A full seed hopper on a drone leans inward, and a short link between two M4 bolts, 69.3 mm apart, props it against the deck. The link lies flat on one side of two plastic lugs, each 8 mm thick and both on the same side of it, with 3 mm of thickness allowed for it. Beyond the upper bolt a bracket's plate crosses 9.3 mm from the bolt's centre, and the deck lies 11 mm below the lower one. It carries about 70 N in compression, out in the wet, and 100 a year are wanted.

The push does not run straight through the link. The lugs lie to one side, so the force is offset by half of 3 + 8 mm, which is 5.5 mm, and bends the plate by 0.39 N m. At a bolt hole, where 11.5 mm of width remains, 3 mm of 6061-T6 sees about 22 MPa, far below yield.

The ends are rounded to an 8 mm radius. That leaves 1.3 mm to the bracket's plate and 3 mm to the deck. Between the ends nothing is in the way, so the plate widens to 24 mm, which stiffens it.

A flat outline with two 4.5 mm holes is a plain laser job. The piece is tumbled to take off the edges and then anodised against the wet.

The model, in build123d:

```python
"""Hopper stay."""

import math
from build123d import *

CLEAR = {3: 3.4, 4: 4.5, 5: 5.5, 6: 6.6}  # clearance holes by screw size
STAY_FOOT = (92, 446)
STAY_HEAD = (140, 496)
STAY_W = 20
STAY_T = 3
CUT = Mode.SUBTRACT


def level(z):
    return Plane.XY.offset(z)


def discs(d, centres, plane=Plane.XY):
    with BuildSketch() as sketch:
        with Locations(*centres):
            Circle(d / 2)
    return plane * sketch.sketch


def posts(d, centres, plane, length, mode=Mode.ADD):
    """Round bosses or holes from a plane along its normal."""
    extrude(discs(d, centres, plane), length, dir=plane.z_dir, mode=mode)


SIDES = (-1, 1)
STAY_L = math.dist(STAY_FOOT, STAY_HEAD)

with BuildPart() as part:
    with BuildSketch():
        SlotCenterToCenter(STAY_L, STAY_W - 4)
        RectangleRounded(STAY_L - 20, STAY_W + 4, 6)
    extrude(amount=STAY_T)
    posts(CLEAR[4], [(side * STAY_L / 2, 0) for side in SIDES], level(0), STAY_T, CUT)

result = part.part
```
